- Job: the cross beam of a small gantry. It guides a 102 mm carriage over 212 mm between 7 mm bumpers, and houses the drive belt.
- Datum: middle of the length, centreline, underside.
- Guide rods: two, 6 mm, at ±16.5 across and 39.5 up, exposed outward.
- Belt: 15 mm wide, running at 40.9 and 17.1 up.
- Carriage: inside 46 wide up to 33.5, 41 wide above, roof at 45.5. Its rollers run on the rods and reach in to ±18.5 across, from 34.5 to 44.5 up. Its belt tensioners, 22 wide on the centreline, hang down to 36.5 up and travel along the rail with it.
- End housings: four M4 screws each, at ±8.5 across, 10 up, and ±10.5, 30.5 up.
- Uprights below: M4 series 5 slot nuts at ±15.5 across; 4 mm dowels, 4 mm proud, on the centreline at -145.5 and +129.5.
- Switches: M3 square nuts, anywhere along the sides.
- Load: 60 N anywhere, with 6.2 N m of twist.
- Indoors, dry.
- 200 a year; the section also serves 720 mm of other rails per gantry.

Carriage, travel and bumpers add up to 102 + 212 + 14 = 328 mm of rail. With the other rails the section runs to about 210 m a year, enough to justify an extrusion die, and only extrusion gives the hollow, the slots and the rod seats together. I choose 6063-T6 with walls mostly 1.8 mm thick.

The section is 45 x 45 mm, which leaves 0.5 mm to the carriage at sides and roof. The upper belt runs in a 23 mm channel and the lower one through the hollow. Lips reach 1.2 mm past each rod's centre and close on it with 0.03 mm of grip, so the rod cannot leave sideways.

Screw ports run the whole length and are threaded 12 mm deep at the ends. A rib thickens the floor to 3.6 mm where the dowels enter. One dowel has a round 4.02 mm hole; the other has a slot 5 mm long, so the spacing of the uprights cannot jam it.

The model, in build123d:

```python
"""Beam rail."""

import math
from build123d import *

SPAN = 275  # between the base rails
BEAM_L = 328
EDGE, LEAD = 0.5, 0.3  # edge breaks and lead-ins, large and small
PITCH = {2: 0.4, 2.5: 0.45, 3: 0.5, 4: 0.7, 5: 0.8}  # ISO 261 coarse
RAIL_W, RAIL_H, RAIL_WALL = 45, 45, 1.8
FLUTE_LOW, FLUTE_HIGH, FLUTE_DEEP = 8, 23, 1.3  # hollow band along each side
SENSOR_Z, SENSOR_GAP, SENSOR_LIP, SENSOR_ROOM = 26.5, 3.2, 1.3, (2.5, 5.8)  # side slots for M3 square nuts, DIN 562; the carriage passes 4.5 above their middle
SHELF_Z, SHELF_T = 32, 3.5
KEEL_W, KEEL_T = 8, 3.6  # a rib on the floor, for the dowels
SLOT_Y, SLOT_GAP, SLOT_W, SLOT_DEEP = 15.5, 5.2, 9, 6.3  # series 5 T-slots in the underside
CHANNEL_W, CHANNEL_Z = 23, 35.5
ROD_D, ROD_Y, ROD_Z, ROD_LIP = 6, 16.5, 39.5, 1.2  # the lips reach ROD_LIP past the rod's centre
ROD_MOUTH, LIP_SPREAD, ROD_GRIP = 6.3, 0.5, 0.03  # the lips are extruded open, and crimped tight round the rod
PORTS = [(side * y, z) for y, z in ((8.5, 10), (10.5, 30.5)) for side in (-1, 1)]  # screw ports
PORT_BOSS, PORT_GAP, PORT_THREAD = 7, 1.8, 12
DOWEL_D = 4
DOWEL_FIT = 0.02
DOWEL_SLOT = 5
BEAM_DOWEL_Y = 8
BEAM_DOWELS = [s * SPAN / 2 - BEAM_DOWEL_Y for s in (-1, 1)]
DOWN = (Align.CENTER, Align.CENTER, Align.MAX)
CUT = Mode.SUBTRACT


def facing(point, normal, x_dir=None):
    """A place on a face, with its z pointing out of the metal."""
    return Plane(point, x_dir=x_dir, z_dir=normal).location


def bored(d, depth):
    Cylinder(d / 2, depth, align=DOWN, mode=CUT)


def mirrored(half):
    """A whole outline from its half at y >= 0."""
    return half + [(-y, z) for y, z in half[::-1]]


FLUTE_R = ((FLUTE_HIGH - FLUTE_LOW) ** 2 / 4 + FLUTE_DEEP**2) / (2 * FLUTE_DEEP)
FLUTE_Y, FLUTE_Z = RAIL_W / 2 - FLUTE_DEEP + FLUTE_R, (FLUTE_LOW + FLUTE_HIGH) / 2


def rail_section(crimped):
    """As extruded, the lips stand open and take the rods from the sides."""
    side, lip, channel, jaw = RAIL_W / 2, ROD_Y + ROD_LIP, CHANNEL_W / 2, 3.8 + (0 if crimped else LIP_SPREAD)
    outside = [(side - EDGE, 0), (side, EDGE), (side, SHELF_Z - 1), (side - 1, SHELF_Z), (ROD_Y + 2, SHELF_Z), (ROD_Y, SHELF_Z + 2), (ROD_Y, ROD_Z - 4.5), (lip, ROD_Z - jaw),
               (lip, ROD_Z + jaw), (ROD_Y - ROD_LIP, RAIL_H), (channel + 1, RAIL_H), (channel, RAIL_H - 1.5), (channel, CHANNEL_Z)]
    slot_wall, slot_roof = SLOT_Y - SLOT_W / 2 - RAIL_WALL, SLOT_DEEP + RAIL_WALL
    flute_wall, sensor_wall = side - FLUTE_DEEP - RAIL_WALL, side - SENSOR_LIP - SENSOR_ROOM[0] - RAIL_WALL
    sensor_floor = SENSOR_Z - SENSOR_ROOM[1] / 2 - RAIL_WALL
    hollow = [(KEEL_W / 2, KEEL_T), (KEEL_W / 2, RAIL_WALL), (slot_wall, RAIL_WALL), (slot_wall, slot_roof), (flute_wall, slot_roof), (flute_wall, sensor_floor), (sensor_wall, sensor_floor),
              (sensor_wall, SHELF_Z - SHELF_T), (channel, SHELF_Z - SHELF_T), (channel, CHANNEL_Z - RAIL_WALL)]
    with BuildSketch() as void:
        Polygon(*mirrored(hollow), align=None)
        with Locations(PORTS):
            Circle(PORT_BOSS / 2, mode=CUT)
        for y, z in PORTS:  # each port opens toward the middle
            with Locations(Location((y, z), math.degrees(math.atan2(RAIL_H / 2 - 2 - z, -y)))):
                Circle((4 - PITCH[4]) / 2)
                Rectangle(PORT_BOSS, PORT_GAP, align=(Align.MIN, Align.CENTER))
    with BuildSketch() as section:
        Polygon(*mirrored(outside), align=None)
        add(void.sketch, mode=CUT)
        for s in (-1, 1):
            with Locations((s * FLUTE_Y, FLUTE_Z)):
                Circle(FLUTE_R, mode=CUT)
            if crimped:
                with Locations((s * ROD_Y, ROD_Z)):
                    Circle((ROD_D - ROD_GRIP) / 2, mode=CUT)
            else:
                with Locations((s * (ROD_Y + ROD_D / 2), ROD_Z)):
                    SlotOverall(2 * ROD_D, ROD_MOUTH, mode=CUT)
            with Locations((s * side, SENSOR_Z)):
                Rectangle(4 * SENSOR_LIP, SENSOR_GAP, mode=CUT)
            with Locations((s * (side - SENSOR_LIP - SENSOR_ROOM[0] / 2), SENSOR_Z)):
                RectangleRounded(*SENSOR_ROOM, 0.4, mode=CUT)
            with Locations((s * SLOT_Y, 0)):
                Rectangle(SLOT_GAP, 4 * RAIL_WALL, mode=CUT)
            with Locations((s * SLOT_Y, (RAIL_WALL + SLOT_DEEP) / 2)):
                RectangleRounded(SLOT_W, SLOT_DEEP - RAIL_WALL, 0.4, mode=CUT)
    return section.sketch


length = BEAM_L
dowels = BEAM_DOWELS
crimped = True

with BuildPart() as part:
    extrude(Plane.YZ * rail_section(crimped), amount=length / 2, both=True)
    with Locations([facing((end * length / 2, y, z), (end, 0, 0)) for end in (-1, 1) for y, z in PORTS]):
        bored(4, PORT_THREAD)
    if dowels:
        with BuildSketch():
            with Locations((dowels[0], 0)):
                Circle((DOWEL_D + DOWEL_FIT) / 2)
            with Locations((dowels[1], 0)):
                SlotOverall(DOWEL_SLOT, DOWEL_D + DOWEL_FIT)
        extrude(amount=KEEL_T, mode=CUT)
        chamfer([edge for wire in part.faces().filter_by(Axis.Z).group_by(Axis.Z)[0].sort_by(SortBy.AREA)[-1].inner_wires() for edge in wire.edges()], LEAD)

result = part.part
```
